On each end of a small rotor's iron core goes a piece that keeps the windings off the metal, 200,000 a year. The core is 8.2 mm across, with a 2.6 mm hub and three poles 2.1 mm wide, on a shaft 1.1 mm over its knurl. Each pole gets 180 turns of 0.08 mm wire, wound under tension between radii of 1.2 and 3.1 mm, and the rotor reaches 15,000 rpm. Heights count from the core's end face. At the front a thrust washer sits at 1.75 mm. At the rear the commutator's foot stands at 1.95 mm, and a tongue 0.5 mm wide and 0.6 mm long reaches from it toward the core, midway between two poles; it must set the commutator's angle. One piece should serve both ends.

Winding pulls the wire against the core's sharp edges, so each pole is covered by an arm 2.3 mm wide, 0.1 mm past the steel on each side, and 0.6 mm thick. PA6 is tough enough for this and fills such thin sections when injection moulded.

A three-cornered hub, 1.75 mm high, holds the coils off the shaft and meets the washer. At the outside, lips 3.2 mm wide rise 1 mm above the arms and stop the turns from flying outward. They end at a radius of 3.95 mm, inside the core's 4.1.

The hub's corners reach 0.6 mm down into the core's slots as three keys, with 0.01 mm play at each pole's side, so the piece can't turn. A notch 0.54 mm wide in one corner takes the commutator's tongue. At the front end that notch stays empty, which costs less than a second mould.

The model, in build123d:

```python
"""Insulator. Lies on the core's end. Three keys clock it in the core's slots, its notch times the commutator, and hub and lips keep the coils in."""

from build123d import *

RUN = 0.03  # clearance over the knurl, added to the bore
KNURL_D = 1.1  # under the core
POLES = 3
CORE_D = 8.2
CORE_HUB_D = 2.6
POLE_W = 2.1  # carries 21 microweber at 1.75 T
INSULATOR_T = 0.6
INSULATOR_L = 1.75
INSULATOR_D = 7.9
INSULATOR_HUB_D = 3.9  # over its three corners
INSULATOR_ARM_W = POLE_W + 0.2  # holds the wire off the core's edges
INSULATOR_LIP_W = 3.2
INSULATOR_LIP_H = 1.6
SLOT_KEY_L = 0.6  # the hub's corners reach down into the core's slots
SLOT_KEY_PLAY = 0.01
COIL_FROM = 1.2  # radii between which a coil is wound
COIL_TO = 3.1
COIL_PLAY = 0.05  # from the coil to hub and lip, and from the keys to the core's hub
TONGUE_W = 0.5  # keys the commutator to the insulator
TONGUE_L = 0.6
TONGUE_PLAY = 0.04

with BuildPart() as insulator:
    with BuildSketch():
        with PolarLocations(0, POLES):
            Rectangle(COIL_TO + 0.3, INSULATOR_ARM_W, align=(Align.MIN, Align.CENTER))
    extrude(amount=INSULATOR_T)
    with BuildSketch():
        with PolarLocations(COIL_TO + COIL_PLAY, POLES):
            Rectangle(INSULATOR_D, INSULATOR_LIP_W, align=(Align.MIN, Align.CENTER))
        Circle(INSULATOR_D / 2, mode=Mode.INTERSECT)
    extrude(amount=INSULATOR_LIP_H)
    with BuildSketch() as hub:
        RegularPolygon(COIL_FROM - COIL_PLAY, POLES, major_radius=False, rotation=180 / POLES)
        Circle(INSULATOR_HUB_D / 2, mode=Mode.INTERSECT)
    extrude(amount=INSULATOR_L)
    with BuildSketch():
        add(hub.sketch)
        Circle(CORE_HUB_D / 2 + COIL_PLAY, mode=Mode.SUBTRACT)
        with PolarLocations(0, POLES):
            Rectangle(CORE_D, POLE_W + 2 * SLOT_KEY_PLAY, align=(Align.MIN, Align.CENTER), mode=Mode.SUBTRACT)
    extrude(amount=-SLOT_KEY_L)
    with Locations(Location((0, 0, INSULATOR_L), (0, 0, 180 / POLES))):
        Box(INSULATOR_HUB_D, TONGUE_W + TONGUE_PLAY, TONGUE_L + TONGUE_PLAY, align=(Align.MIN, Align.CENTER, Align.MAX), mode=Mode.SUBTRACT)
    Hole((KNURL_D + RUN) / 2)

result = insulator.part
```
